- Two status lamps sit on a circuit board, and their light must show at the front panel above it.
- Datum (mm): y rearward from the panel's outer face, z up from the board's top. Everything lies in one upright plane.
- Lamps: surface-mounted, 1 high at most, shining upward, at y 11 and 15.2.
- Panel: two round holes, 2.2 wide, at z 23.8 and 28.0.
- Board: 1.6 thick, with two free holes, 1.7 wide, at y 7.9 and 18.8. Below it 2.4 is free.
- The two signals must stay apart, and the piece must not drop out when the unit is handled.
- Air inside the unit is warm, and a fault in its power circuits can start a fire, so the material must be flame-retardant.
- 20,000 units a year, one in each.

One clear moulding does both lamps: two round pipes, 2 mm thick, in flame-retardant polycarbonate. Each rises from 1.3 mm above the board, turns once and ends flush with the panel, with 0.1 mm of play around it.

The bends have radii of 5 and 9.2 mm about the same centre, so the pipes stay 2.2 mm apart all the way. The tighter bend is still 2.5 times the pipe's thickness, which keeps most of the light inside.

Because everything lies in one plane, the mould parts on that plane and needs no slides. A thin bar, 1.2 mm wide, joins the pipes low down to two posts that stand on the board. Pegs of 1.5 mm pass through the board's holes and are melted to heads 2.7 mm wide and 0.8 mm high, which takes no screws.

The part in OpenSCAD (millimetres):

```openscad
/*
Light pipe; y = 0 is the panel's outer face, but the board's top is at z = 5.6, not 0.
*/

$fn = 96;

LAMP_ZS = [29.4, 33.6];
LAMP_D = 2;
BOARD_Z = 4;
BOARD_T = 1.6;
BOARD_TOP = BOARD_Z + BOARD_T;
PIPE_YS = [11, 15.2];
PEG_YS = [7.9, 18.8];
PEG_D = 1.5;
PEG_HEAD = [2.7, 0.8];

eps = 0.01;

// A box between limits.
module span(xs, ys, zs) {
    translate([xs[0], ys[0], zs[0]])
        cube([xs[1] - xs[0], ys[1] - ys[0], zs[1] - zs[0]]);
}

staked = true;

bar_z = BOARD_TOP + 3.5;
head_d = PEG_HEAD[0];
head_t = PEG_HEAD[1];
guide_end = BOARD_TOP + 1.3;
chamfer = 0.5;

// From the panel at height z, round the bend and down to the lamp at y.
module guide(y, z) {
    radius = y - 6;
    lead = y - radius;
    r = LAMP_D / 2;

    translate([0, 0, z])
        rotate([-90, 0, 0])
            rotate_extrude()
                polygon([
                    [0, 0],
                    [r - chamfer, 0],
                    [r, chamfer],
                    [r, lead + eps],
                    [0, lead + eps]
                ]);

    translate([0, lead, z - radius])
        rotate([90, 0, 90])
            rotate_extrude(angle = 90)
                translate([radius, 0])
                    circle(d = LAMP_D);

    translate([0, y, guide_end])
        cylinder(d = LAMP_D, h = z - radius - guide_end + eps);
}

peg_length = BOARD_T + (staked ? 0 : head_t * pow(head_d / PEG_D, 2));

module peg() {
    rotate_extrude() {
        translate([0, BOARD_TOP])
            square([1.2, bar_z + 1.2 - BOARD_TOP]);
        translate([0, BOARD_TOP - peg_length])
            square([PEG_D / 2, peg_length]);
        if (staked)
            translate([0, BOARD_Z - head_t])
                square([head_d / 2, head_t]);
    }
}

union() {
    span([-0.6, 0.6], PEG_YS, [bar_z - 0.8, bar_z + 0.8]);

    for (i = [0 : len(PIPE_YS) - 1])
        guide(PIPE_YS[i], LAMP_ZS[i]);

    for (y = PEG_YS)
        translate([0, y, 0])
            peg();
}
```
